Please style and engineer the outer cover of a toy car's wheel. It should look like a glossy sports rim, and it also holds the wheel on its axle.

Take distances outward from the wheel's mid-plane. The wheel's hub face is at 8 mm and is 10.5 mm across, round an open socket 7.6 mm across. Three 6 mm bosses, also 8 mm high, stand at 15 mm radius. The recess round them has a radius of 24.7 mm at its floor and 25.0 at 19.4 mm, and the wheel's outer face is at 20. The axle ends 2.4 mm inboard of the mid-plane and has an M3 thread in its end. The wheel has a 3.2 mm hole through to it. The car's width allows the cover to reach 30 mm.

It will scrape along skirting boards. Wheels come off for cleaning. 120,000 a year.

Gloss straight from the tool and toughness against knocks point to ABS, injection moulded.

The cap and the wheel share one central M3 screw. The cap's hub stands on the wheel's hub at 8 mm, and the screw head clamps both through a 1.5 mm floor. The floor bridges the socket and passes the load to the hub face round it, and the spokes carry none of it. The head sits at the bottom of an open 7 mm well, where it can still be seen from in front but is clear of skirting boards.

Five forked spokes run from the hub to the rim. Their undersides start at 11 mm, 3 mm above the wheel's bosses. The rim's radius is 24.8 mm, which leaves a narrow gap of about 0.2 mm in the recess. It stands 1.5 mm proud of the wheel, so it takes the scrapes and is cheap to replace.

The sprue goes under the hub, where it can't be seen.

The model, in CadQuery:

```python
"""Hub cap."""

from math import atan2, cos, degrees, radians, sin, tan
import cadquery as cq

DRAFT = 1.0
LARGE_CLEAR = 3.2
DRUM_R = 25
HUB_TOP = 8
SPOKES = 5
CAP_FLOOR = 9.5
CAP_DISH = 11
CAP_RIM = 17
CAP_TOP = 21.5


def polar(r, angle, about=(0, 0)):
    return (about[0] + r * cos(radians(angle)), about[1] + r * sin(radians(angle)))


def heading(a, b):
    return degrees(atan2(b[1] - a[1], b[0] - a[0]))


def strip(a, b, w):
    way = heading(a, b)
    return [polar(w / 2, way - 90, a), polar(w / 2, way - 90, b), polar(w / 2, way + 90, b), polar(w / 2, way + 90, a)]


def pad(points, z0, z1, draft=DRAFT):
    """Extrudes an outline from z0 to z1, narrowing by the draft."""
    return cq.Workplane("XY", origin=(0, 0, z0)).polyline(points).close().extrude(z1 - z0, taper=draft)


def turned(profile):
    """Revolves an (r, z) profile about the Z axis."""
    return cq.Workplane("XZ").polyline(profile).close().revolve(360, (0, 0, 0), (0, 1, 0))


rim = DRUM_R - 0.2
cap = cq.Workplane("XY")
for k in range(SPOKES):
    for side in (-1, 1):
        spoke = strip(polar(4.6, 72 * k + side * 9), polar(19, 72 * k + side * 13), 1.5)
        cap = cap.union(pad(spoke, CAP_DISH, CAP_TOP - 1.5))
cap = cap.cut(turned([(0, 14.4), (5.5, 14.4), (19.6, 19.6), (19.6, CAP_TOP), (0, CAP_TOP)]))

for k in range(SPOKES):
    web = [polar(4.6, 72 * k - 9), polar(17.5, 72 * k - 13), polar(17.5, 72 * k + 13), polar(4.6, 72 * k + 9)]
    cap = cap.union(pad(web, CAP_DISH, CAP_DISH + 2.6))
cap = cap.cut(turned([(17.3, CAP_DISH - 1), (19.9, CAP_TOP - 2), (26, CAP_TOP - 2), (26, CAP_DISH - 1)]))

cap = cap.union(turned([
    (16, CAP_DISH), (17.8, CAP_DISH), (20, CAP_TOP - 2.2), (rim - 1.8, CAP_TOP - 2.2), (rim - 1.7, CAP_RIM), (rim, CAP_RIM), (rim - 0.1, CAP_TOP - 0.8), (rim - 0.9, CAP_TOP),
    (22.6, CAP_TOP), (22.2, CAP_TOP - 0.6), (21.6, CAP_TOP - 0.6), (21.2, CAP_TOP - 0.2), (19.4, CAP_TOP - 0.6), (18.2, CAP_TOP - 2),
]))

well_r = 7 / 2
well_floor_r = well_r - (15.2 - CAP_FLOOR) * tan(radians(DRAFT))
cap = cap.union(turned([
    (LARGE_CLEAR / 2, HUB_TOP), (5.2, HUB_TOP), (5.5, CAP_DISH), (5.3, 14.6), (4.7, 15.2),
    (well_r, 15.2), (well_floor_r, CAP_FLOOR), (LARGE_CLEAR / 2, CAP_FLOOR),
]))

result = cap
```
